- Job: the sliding face between a lathe saddle and its two ground bed ways, on both sides of one way and under both.
- Four seats, all to take the same piece: a shoulder 520 mm long and 41.5 mm high; a taper gib's face 526 mm long and 28 mm high; two keepers, each with a recess 520 x 26 mm, 2 mm deep.
- Seat to way: 2 mm, plus the play set on the machine (0.015 mm at the sides, 0.01 mm underneath).
- The ways' undersides cover 25 mm of the recess's width at one keeper and 23 mm at the other.
- The last 26 mm at the gib's adjusting end stand outside the saddle and need no sliding face.
- Load: up to 7 kN on one keeper when the cut lifts the tool, mostly toward one end.
- Motion: 680 mm along the length, up to 30 m/min, starting and stopping often.
- Oil is dosed at the way's edge above the side faces and must run on down to the keepers. Some coolant gets in.
- 1,600 pieces a year.

The piece has to slide without sticking and pass oil across its width. I use PTFE slideway liner, 2 mm thick to fill the gap, cut from sheet and bonded to its seat.

The keeper recess sets the width at 26 mm. The length is 500 mm, which leaves the gib's adjusting end free and lets one piece serve all four seats.

Eight grooves, 4 mm wide and 0.8 mm deep, cross the sliding face at 45 degrees, 60 mm apart. They run out through both long edges, so oil from above crosses the strip and drips on to the keeper. The slant spreads the oil along the way as the saddle moves. Under each groove 1.2 mm of liner remains.

At the keeper that its way covers least, 23 mm of the width bears, and the grooves leave about 10,500 mm² of that. 7,000 N gives a mean of 0.67 MPa; if only a quarter of the strip carries the load, 2.7 MPa. Milling cuts outline and grooves in one set-up.

CAD program (FreeCAD, mm):

```python
"""Z strip."""

import math

import FreeCAD as App
import Part
from FreeCAD import Vector

SHOE_HALF = 260
LINER = 2
GIB_SHIM = 18
GIB_SHORT = GIB_SHIM + 2
STRIP_WIDTH = 26
STRIP_PITCH = 60
OIL_GROOVE = (4, 0.8)

Z_STRIP = 2 * SHOE_HALF - GIB_SHORT


def strip_grooves(length):
    """Ends of the slanted grooves that lead oil across a strip."""
    count, half = int(length // STRIP_PITCH), STRIP_WIDTH / 2 + OIL_GROOVE[0]
    return [[(STRIP_PITCH * (k - (count - 1) / 2) + y, y) for y in (-half, half)] for k in range(count)]


length = Z_STRIP

strip = Part.makeBox(length, STRIP_WIDTH, LINER, Vector(-length / 2, -STRIP_WIDTH / 2, 0))

# Half the groove's width, measured along x across its 45 degree slant
half_x = OIL_GROOVE[0] / 2 * math.sqrt(2)
grooves = []
for (ax, ay), (bx, by) in strip_grooves(length):
    profile = Part.makePolygon([
        Vector(ax - half_x, ay, 0),
        Vector(ax + half_x, ay, 0),
        Vector(bx + half_x, by, 0),
        Vector(bx - half_x, by, 0),
        Vector(ax - half_x, ay, 0),
    ])
    grooves.append(Part.Face(profile).extrude(Vector(0, 0, OIL_GROOVE[1])))

result = strip.cut(grooves)
Part.show(result)
```
